- Front half of a toy robot's pelvis. It encloses the walking drive, carries the turning upper body and shows as armour.
- Datum: x across from the middle, y up from the crotch, z forward from the plane where the halves meet.
- Drive box: 26.4 wide, reaching z 19.8. Below y 9.3 its −x side is cut back to x −4.6, which leaves room for the lowest screw. On each side a 7.5 boss stands out to x 17.1 at y 34, z 12. A 13.4 crank disc, centred at y 15, z −5, turns beside it out to x 16.7.
- Waist collar: barrel 28.1 across on the vertical axis, with a 34 flange from y 55.1 to 57. It must not lift out.
- The torso's underside turns at y 60.
- Back half: screw holes with recesses 3.8 across and 1 deep at (±23, 52.75) and (−8.8, 5.4).
- The thighs swing 17 from the middle, below y 46.
- A sideways push on a foot rocks the box with 3.3 N m.
- Indoor use; 100,000 a year.

The shell has to close over a drive box whose bosses and discs stick out sideways. I cut the openings in its side walls as forks, open at the joint plane, so the half slides on from the front. Each boss fork is 7.9 wide for a 7.5 boss.

The belt's roof has a half bore of 28.4 round the 28.1 barrel. The 34 flange lies beneath the roof and cannot lift out. A low ring on top ends at y 59.9, just under the torso, and takes its weight close to the axis.

At worst the rocking load lands on the two boss forks alone, about 30 mm apart: 3,300/30 = 110 N. On the edge of a 1.5 mm wall that is 110/(7.5 × 1.5) = 10 MPa, which ABS bears. Below the belt the body is 31.4 wide, clear of both thighs.

Three posts with blind pilot holes enter the back half's recesses and locate it, so no screw shows in front. Ridge, buckle and strips are moulded in and draw forward with the shell.

CAD program (CadQuery, mm):

```python
"""Pelvis front."""

import math
import cadquery as cq

WALL = 1.5
DRAFT = 1.2
PIN_DRAFT = 0.6
LEAD_IN = 0.3
SCORE_W, SCORE_DEPTH = 0.6, 0.4
SMALL_SCREW = dict(pilot=1.7, post=4.4)
SPIGOT_H = 0.9  # each post enters the foot of the well opposite, and locates the halves
PELVIS_Z = 120
HIP = (5, 159)  # back from the joint plane, up from the floor
LINK_OFFSET = (-17, -5)  # from the hip to the drive box's front boss, in the same directions
CRANK = (HIP[0], 135)
BELT = [(32.6, 46.5), (33.6, 47.5), (33.6, 58), (32.6, 59)]
THRUST_RING = [(17.6, 56), (17.2, 59.9)]
BELT_SEAMS = [[(12, 54.6), (19, 54.6), (21.5, 52.4), (25.5, 54.6), (30.5, 54.6)], [(21.5, 52.4), (21.5, 47.8)]]
CROTCH = [(15.7, 0, 3), (15.7, 52, 0)]
CROTCH_H = 26.5
CROTCH_FACETS = [((0, 40, 26.4), (5, 40, 26.4), (0, 11, 23.6)), ((0, 9, 23.6), (5, 9, 23.6), (0, 0, 17.5))]
CROTCH_STRIPS = [(12.4, y, 3.2, 8.4) for y in (16, 25, 34)]
RIDGE = [(7.8, -1.2, 1.5), (9.7, 53, 0)]
RIDGE_H = 33.5
RIDGE_FACETS = [((0, 23, 33.4), (5, 23, 33.4), (0, 46, 31.4)), ((0, 21, 33.4), (5, 21, 33.4), (0, 8, 31.2)), ((0, 8, 31.2), (5, 8, 31.2), (0, -1.2, 20))]
RIDGE_RECESS = [(3, 30), (5.4, 35), (6, 44)]
RIDGE_RIBS = (33.5, 37, 40.5)
RIDGE_NUB = [(3.2, 9), (2.8, 23.5)]
RIDGE_NUB_FACETS = [((0, 19, 35.8), (3, 19, 35.8), (0, 23.5, 33.8)), ((0, 19, 35.8), (3, 19, 35.8), (0, 9, 33.8))]
BUCKLE = [(11.6, 46.3, 1), (10, 58.8, 0.6)]
BUCKLE_H = 36
BUCKLE_NOTCH = [(5.6, 51.6, 1.5), (7.4, 60, 0)]
PELVIS_SCREWS = {(23, 52.75): 17.5, (-23, 52.75): 17.5, (-8.8, 5.4): 17.5}
COLLAR_BARREL = 14.05
ROD_BOSS_D = 7.6
CRANK_DISC_D = 13.4


def slope(degrees):
    return math.tan(math.radians(degrees))


def flip(points):
    return [(-p[0], *p[1:]) for p in points]


def both(half):
    """The whole of a symmetric outline, from its right half."""
    return [*half, *flip([p for p in half[::-1] if p[0]])]


def oblong(x, y, w, h):
    return [(x - w / 2, y - h / 2), (x + w / 2, y - h / 2), (x + w / 2, y + h / 2), (x - w / 2, y + h / 2)]


def stroke(line, width):
    """The outline of a line of some width."""
    ways = [(cq.Vector(b) - cq.Vector(a)).normalized() for a, b in zip(line, line[1:])]
    sides = [(a + b).cross(cq.Vector(0, 0, 1)) * (width / 2 / (1 + a.dot(b))) for a, b in zip([ways[0], *ways], [*ways, ways[-1]])]
    return [(p[0] + s.x, p[1] + s.y) for p, s in zip(line, sides)] + [(p[0] - s.x, p[1] - s.y) for p, s in zip(line, sides)][::-1]


def corners(points, inset):
    """Each corner of an outline moved in by inset, with the way in and the way out of it, anticlockwise."""
    if sum(a[0] * b[1] - a[1] * b[0] for a, b in zip(points, [*points[1:], points[0]])) < 0:
        points = points[::-1]
    spots = [cq.Vector(p[0], p[1], 0) for p in points]
    for k, point in enumerate(points):
        come, go = (spots[k] - spots[k - 1]).normalized(), (spots[(k + 1) % len(spots)] - spots[k]).normalized()
        yield point, spots[k] + cq.Vector(0, 0, 1).cross(come + go) * (inset / (1 + come.dot(go))), come, go


def ring(points, z=0, inset=0, r=0, wall=0):
    """The outline as a wire at height z, moved in by wall + inset. A corner without a radius of its own takes r."""
    drawn, moved = list(corners(points, 0)), list(corners(points, wall + inset))

    def room(row, k):
        return 0.47 * min((row[k][1] - row[k - 1][1]).Length, (row[k][1] - row[(k + 1) % len(row)][1]).Length)

    ends, edges = [], []
    for k, (point, spot, come, go) in enumerate(moved):
        turn = math.atan2(come.cross(go).z, come.dot(go))
        half, sign, radius = math.tan(abs(turn) / 2), math.copysign(1, turn), point[2] if len(point) > 2 else r
        spot = spot + cq.Vector(0, 0, z)
        if radius == 0 or half < 0.02 or min(radius, room(drawn, k) / half) - sign * wall < 0.25:
            ends.append((spot, spot))
            continue
        radius = min(max(min(radius, room(drawn, k) / half) - sign * (wall + inset), 0.15), room(moved, k) * 1.04 / half)
        ends.append((spot - come * (radius * half), spot + go * (radius * half)))
        middle = spot + (go - come).normalized() * (radius * (math.hypot(1, half) - 1))
        edges.append((k, cq.Edge.makeThreePointArc(ends[-1][0], middle, ends[-1][1])))
    edges += [(k + 0.5, cq.Edge.makeLine(ends[k][1], ends[(k + 1) % len(ends)][0])) for k in range(len(ends))]
    return cq.Wire.assembleEdges([edge for _, edge in sorted(edges, key=lambda e: e[0])])


def facet(points, wall=0):
    """The plane through three points, facing the pull, moved in by wall."""
    a, b, c = map(cq.Vector, points)
    normal = (b - a).cross(c - a).normalized()
    if normal.z < 0:
        normal = normal * -1
    return cq.Face.makePlane(300, 300, a - normal * wall, normal)


def pad(points, top, wall=0, base=0, r=0, draft=DRAFT, bevel=None, facets=(), edge=0):
    """A drafted block. bevel: (in, down) at its top; facets: planes that slice it; edge: radius of the edges that result."""
    low, high = base - (wall > 0), top - wall
    levels = [(low, (low - base) * slope(draft)), (high, (high - base) * slope(draft))]
    if bevel:
        knee = top - bevel[1] - wall * math.tan(math.atan2(*bevel) / 2)
        if knee < high - 0.2:
            lean = (knee - base) * slope(draft)
            levels[1:] = [(knee, lean), (high, lean + (high - knee) * bevel[0] / bevel[1])]
    block = cq.Solid.makeLoft([ring(points, z, inset, r, wall) for z, inset in levels], True)
    for plane in facets:
        block = max(block.split(facet(plane, wall)).Solids(), key=lambda s: s.Volume())
    if edge and edge - wall > 0.2:

        def sharp(e):
            middle = e.positionAt(0.5)
            normals = [f.normalAt(middle) for f in block.Faces() if any(e.isSame(own) for own in f.Edges())]
            return middle.z > low + 0.01 and math.degrees(normals[0].getAngle(normals[-1])) > 3

        block = block.fillet(edge - wall, [e for e in block.Edges() if sharp(e)]).Solids()[0]
    return cq.Workplane(obj=block)


def pocket(points, floor, top, draft=DRAFT):
    """A recess that widens toward the outside."""
    return cq.Workplane(obj=cq.Solid.makeLoft([ring(points, z, (floor - z) * slope(draft)) for z in (floor, top)], True))


def prism(points, low, high, r=0):
    return cq.Solid.extrudeLinear(ring(points, low, r=r), [], cq.Vector(0, 0, high - low))


def drum(profile, wall=0):
    """Half of a round body whose axis lies in the parting plane; its end faces have draft."""
    (r0, start), (r1, end) = profile[0], profile[-1]
    moved = [(spot.x, spot.y) for _, spot, _, _ in corners(both([(r0, start - 3), *profile, (r1, end + 3)]), wall) if spot.x > 0]
    reach = max(r for r, _ in profile) + 4
    outline = [(0, moved[0][1]), *moved, (0, moved[-1][1])]
    body = cq.Workplane("YZ").polyline([(h, -r) for r, h in outline]).close().revolve(360, (0, 0, 0), (1, 0, 0))
    return body.intersect(pad(oblong(0, (start + end) / 2, 2 * reach, end - start - 0.04), reach, wall))


def stud(at, d, low, high, draft=PIN_DRAFT):
    """A round pin or hole, d across at low; a positive draft narrows it toward high."""
    return cq.Solid.makeCone(d / 2, d / 2 - (high - low) * slope(draft), high - low, cq.Vector(*at, low), cq.Vector(0, 0, 1))


HIP_AT = (HIP[0], HIP[1] - PELVIS_Z)
LINK_AT = (HIP_AT[0] + LINK_OFFSET[0], HIP_AT[1] + LINK_OFFSET[1])
CRANK_AT = (CRANK[0], CRANK[1] - PELVIS_Z)


def crotch(wall=0):
    return pad(both(CROTCH), CROTCH_H + 1, wall, draft=0.8, facets=CROTCH_FACETS, edge=1)


def ridge(wall=0):
    return pad(both(RIDGE), RIDGE_H + 1, wall, facets=RIDGE_FACETS, edge=0.8)


def pelvis_room(wall=WALL):
    return drum(BELT, wall).union(crotch(wall)).union(ridge(wall + 0.4)).union(pad(both(BUCKLE), BUCKLE_H - 1, wall))


def pelvis_openings():
    """Half of the collar's seat, and forks in the side walls for the gearbox's bosses and the crank discs."""
    openings = [cq.Solid.makeCylinder(COLLAR_BARREL + 0.15, 6, cq.Vector(0, BELT[-1][1] - 3.5, 0), cq.Vector(0, 1, 0))]
    for (y, z), d in ((HIP_AT, ROD_BOSS_D + 0.3), (LINK_AT, ROD_BOSS_D + 0.3), (CRANK_AT, CRANK_DISC_D + 1.2)):
        if d / 2 - y > 0:
            fork = [(z - d / 2 - 0.5, -14, 0), (z + d / 2 + 0.5, -14, 0), (z + d / 2, d / 2 - y), (z - d / 2, d / 2 - y)]
            openings += [prism(fork, x, x + 4, r=d / 2 - 0.3).moved(cq.Location(cq.Plane.named("YZ"))) for x in (12.5, -16.5)]
    return openings


pelvis = drum(BELT)

# Panel lines, down to a slightly smaller body
under = drum(BELT, SCORE_DEPTH)
for line in BELT_SEAMS:
    for side in (line, flip(line)):
        pelvis = pelvis.cut(pocket(stroke(side, SCORE_W - 0.2), 5, 40, PIN_DRAFT).cut(under))

pelvis = pelvis.union(drum(THRUST_RING)).union(crotch()).union(ridge()).union(pad(both(BUCKLE), BUCKLE_H, bevel=(0.7, 1)))

# Plates that follow the crotch: what lies inside the outlines of a slightly larger body
skin = crotch(-1.1)
for x, y, w, h in CROTCH_STRIPS:
    for s in (1, -1):
        pelvis = pelvis.union(skin.intersect(pad(oblong(s * x, y, w, h), 30, base=22, r=0.7, draft=PIN_DRAFT)))

pelvis = pelvis.cut(pocket(both(BUCKLE_NOTCH), BUCKLE_H - 1.5, 40))
pelvis = pelvis.cut(cq.Workplane(obj=prism(both(RIDGE_RECESS), 28, 36, r=1)).cut(ridge(1)))
for y in RIDGE_RIBS:
    pelvis = pelvis.union(pad(oblong(0, y, 7, 2.4), 32.4, base=30.4, r=0.8, bevel=(0.5, 0.6)))
pelvis = pelvis.union(pad(both(RIDGE_NUB), 36, base=30, facets=RIDGE_NUB_FACETS))

# The room of the shell, less the posts that stand in it
room = pelvis_room()
for at in PELVIS_SCREWS:
    room = room.cut(stud(at, SMALL_SCREW["post"], -2, 60, -PIN_DRAFT))
pelvis = pelvis.cut(room)

spigots = (
    cq.Workplane("XY", origin=(0, 0, -SPIGOT_H))
    .pushPoints(list(PELVIS_SCREWS))
    .circle((SMALL_SCREW["post"] - 0.8) / 2)
    .extrude(SPIGOT_H + 0.5)
    .faces("<Z")
    .edges()
    .chamfer(LEAD_IN)
)
pelvis = pelvis.union(spigots)

# Blind pilot holes that narrow toward their floors
for at, depth in PELVIS_SCREWS.items():
    pelvis = pelvis.cut(stud(at, SMALL_SCREW["pilot"] + 0.08, -SPIGOT_H - 0.1, depth - SPIGOT_H, 0.55))

for opening in pelvis_openings():
    pelvis = pelvis.cut(opening)

result = pelvis
```
